This piece joins a swinging cradle to its drive trunnion and closes one end of the cradle's drip pan, flooded with coolant; it passes 700 N m of tilt torque from the motor, 900 N m from the clamped tilt brake, and up to 7 kN across the axis, and 30 are needed a year. In (y, h) from the tilt axis, in mm, the cradle's end wall has M10 clearance holes at (-70, -85), (-5, -85), (60, -85), (-15, -12), (5, -8) and (25, -12) and 10 mm dowels at (-38, -85) and (82, -50); 33 mm out, the trunnion's face, 133 across, has a 60 x 5 spigot and M8 threads, twelve on 120 from 0° and four on 100 from 45°. The pan runs from (±97, -87) down to (±97, -119.5) and (±55, -143.5), its M5 screws at h -110, 13 mm out, and the base lies 166 mm below the axis.

Two different screw patterns have to share one plate. It is sand cast in ductile iron GJS-600, strong enough for preloaded M10 threads, then milled on both faces and round its outline.

Within the 33 mm between the neighbours, the M10 drillings take 24 and the recess for the trunnion's spigot 6, which leaves 3 mm of iron where they overlap. The point of the 8.5 mm drill takes 2.6 of these and leaves 0.4 mm at its tip; should it break through, it opens only into the 1 mm gap before the spigot, and costs no thread. The M8 screws enter from the cradle's side, their heads sunk 9 mm so that the end wall seats flat. At 25 kN each and a friction of 0.1, the twelve on 120 hold 12 x 25,000 x 0.1 x 0.06 = 1800 N m, so this joint needs no dowels.

The plate rises to h 75 to cover the trunnion's face. Below, it follows the pan to a keel; square corners at (±97, -143) would reach 173 mm from the axis and strike the base. Threads in its edges take the pan's screws.

The model, in CadQuery:

```python
"""Drive flange.

x and y are y and h from the tilt axis; z runs from the cradle's end wall, at 0, out to the trunnion's face.
"""

import cadquery as cq

PITCH = {5: 0.8, 10: 1.5}
CLEARANCE = {8: 9}
COUNTERBORE = {8: 14}

CRADLE_RIGHT = 312
CRADLE_HALF = 97
DRIVE_FLANGE_T = 33
DOWEL_D = 10
DOWEL_HOLE = 10.5
KNEE_H, KEEL_H, KEEL_HALF = -119, -143, 55  # the underside slopes to a keel
FLANGE_TOP = 75
FLANGE_SHOULDER = 15
END_SCREWS = [(-70, -85), (-5, -85), (60, -85), (-15, -12), (5, -8), (25, -12)]
END_DOWELS = [(-38, -85), (82, -50)]
PAN_END_SCREWS = [(-345, -110), (325, -110)]
TRUNNION_SPIGOT = (60, 5)
DRIVE_FLANGE_SCREWS = [(120, 12, 0), (100, 4, 45)]  # pitch circle, count, start angle


def tapped(part, mouth, points, d, depth):
    """Cuts tapped holes along the mouth's normal. The drill goes two pitches deeper than the tap."""
    pitch = PITCH[d]
    return (
        part.copyWorkplane(mouth)
        .pushPoints(points)
        .circle(d / 2)
        .cutBlind(depth)
        .copyWorkplane(mouth)
        .pushPoints(points)
        .circle(round(d - pitch, 1) / 2)
        .cutBlind(depth + 2 * pitch)
    )


side = [
    (KEEL_HALF, KEEL_H),
    (CRADLE_HALF, KNEE_H),
    (CRADLE_HALF, FLANGE_SHOULDER),
    (CRADLE_HALF - FLANGE_TOP + FLANGE_SHOULDER, FLANGE_TOP),
]
FLANGE_OUTLINE = side + [(-x, y) for x, y in side[::-1]]

bottom = cq.Workplane("XY")
top = cq.Workplane("XY", origin=(0, 0, DRIVE_FLANGE_T))

flange = cq.Workplane("XY").polyline(FLANGE_OUTLINE).close().extrude(DRIVE_FLANGE_T)
flange = flange.edges("|Z").filter(lambda e: e.Center().y < 0).fillet(4)
flange = flange.edges("|Z and >Y").fillet(10)

# Recess for the trunnion's spigot, with a lead-in
flange = (
    flange.copyWorkplane(top)
    .circle(TRUNNION_SPIGOT[0] / 2)
    .cutBlind(-(TRUNNION_SPIGOT[1] + 1))
    .faces(">Z")
    .edges(cq.selectors.NearestToPointSelector((0, 0, DRIVE_FLANGE_T)))
    .chamfer(1)
)

# Drive flange screws, counterbored from below
for d, n, start in DRIVE_FLANGE_SCREWS:
    flange = (
        flange.copyWorkplane(bottom)
        .polarArray(d / 2, start, 360, n)
        .circle(CLEARANCE[8] / 2)
        .cutBlind(DRIVE_FLANGE_T)
        .copyWorkplane(bottom)
        .polarArray(d / 2, start, 360, n)
        .circle(COUNTERBORE[8] / 2)
        .cutBlind(9)
    )

# End screws and dowels
flange = tapped(flange, bottom, END_SCREWS, 10, 21)
flange = flange.copyWorkplane(bottom).pushPoints(END_DOWELS).circle(DOWEL_D / 2).cutBlind(DOWEL_HOLE)

# Counterbored tapped hole in the shoulder
shoulder = cq.Workplane("XZ", origin=(-90, 28, 13))
flange = tapped(flange, shoulder, [(0, 0)], 5, 20)
flange = flange.copyWorkplane(shoulder).circle(9 / 2).cutBlind(11)

# Pan taps in both flanks
pan_x, pan_y = PAN_END_SCREWS[1]
for plane, x in (("YZ", -CRADLE_HALF), ("ZY", CRADLE_HALF)):
    flank = cq.Workplane(plane, origin=(x, pan_y, pan_x - CRADLE_RIGHT))
    flange = tapped(flange, flank, [(0, 0)], 5, 10)

result = flange
```
